This is the test port of a helium leak detector: users clamp their parts on it all day, some of them damp. It stands on the valve block, which floats on rubber mounts, so it must not touch the fixed worktop. All heights are from the block's top face.

- Block: 18 mm gas bore; round it an O-ring 26 x 2 in the block's own groove; four M4 threads at ±21 and ±13 mm from the axis.
- Port: KF25 to ISO 2861, facing up at 61 mm: outside 40, recess 26.2 x 2.5, rim 3, taper 15°. The centring ring's bore is 24 mm. The clamp, bore 31.5 mm, reaches 6 mm below the port's face.
- Worktop: hole 46 mm from 15 to 25 mm up. A rubber collar, bore 40 mm, fills the gap from 19 to 25 mm. A trim ring above is 46 mm wide inside up to 30 mm, then 42 mm up to 33 mm.

The worktop, with collar and ring, is lowered over the fitted port. Keep 3 mm clear of worktop and ring. Allow 100 N sideways at the port's face. We build 600 a year.

A port that sees damp parts and high vacuum needs a clean surface that doesn't rust, so I turn it from 304L in one piece, without a weld, then polish and passivate it.

The worktop comes down over it, so nothing above the foot is wider than the 40 mm flange. The body is 40 mm where the collar grips. Above that it narrows to 36 mm, which leaves 3 mm to the trim ring's 42 mm opening. The slope between the two leads the collar on. Under the flange the neck is 28 mm, so that the clamp can close.

The bore starts at 20 mm over the block's 18 mm and opens to 24 mm, the centring ring's bore, so neither joint is narrowed.

The foot is 60 mm across and 6 mm thick, and its flat underside closes the O-ring groove. A push of 100 N at 61 mm makes 6.1 N m, which the four M4 screws hold easily.

The part in CadQuery (millimetres):

```python
"""Inlet. Here z = 0 is the worktop's top, 25 mm above the block's top face; TOP_Z, INLET_Z and BLOCK_Z are heights above the floor."""

import math
import cadquery as cq

TOP_Z = 1000
KF_D = 40
KF_RECESS = 26.2
KF_RECESS_H = 2.5
KF_RIM = 3
KF_TUBE = 28
KF_TAPER = 15
KF_SLOPE = math.tan(math.radians(KF_TAPER))
KF_BACK = KF_RIM + (KF_D - KF_TUBE) / 2 * KF_SLOPE
INLET_Z = 1036
INLET_NECK = 36
INLET_BORE = 20
INLET_FOOT = (60, 6)
INLET_SCREWS = (42, 26)
BLOCK_Z = (735, 975)
CLEAR = {3: 3.4, 4: 4.5, 5: 5.5, 6: 6.6, 8: 9, 10: 11, 12: 13.5}


def kf_rim(z=0, way=1):
    """Corners of a KF25 flange from its recess round to its tube; the face lies at z, the tube toward way."""
    return [(d / 2, z + way * h) for d, h in ((KF_RECESS, KF_RECESS_H), (KF_RECESS, 0), (KF_D, 0), (KF_D, KF_RIM), (KF_TUBE, KF_BACK))]


face, end, (foot, high) = INLET_Z - TOP_Z, BLOCK_Z[1] - TOP_Z, INLET_FOOT

body = (
    cq.Workplane("XZ")
    .moveTo(KF_TUBE / 2, face - 11)
    .lineTo(INLET_NECK / 2 - 1, face - 11)
    .tangentArcPoint((INLET_NECK / 2, face - 12), relative=False)
    .lineTo(INLET_NECK / 2, 2)
    .lineTo(KF_D / 2, 0)
    .lineTo(KF_D / 2, end + high + 0.5)
    .tangentArcPoint((KF_D / 2 + 0.5, end + high), relative=False)
    .lineTo(foot / 2, end + high)
    .lineTo(foot / 2, end)
    .lineTo(INLET_BORE / 2, end)
    .lineTo(INLET_BORE / 2, -2)
    .lineTo(12, 2)
    .lineTo(12, face - KF_RECESS_H)
    .polyline(kf_rim(face, -1), includeCurrent=True)
    .close()
    .revolve(360, (0, 0, 0), (0, 1, 0))
)

screws = (
    cq.Workplane("XY", origin=(0, 0, end))
    .rarray(*INLET_SCREWS, 2, 2)
    .circle(CLEAR[4] / 2)
    .extrude(high)
)

result = body.cut(screws)
```
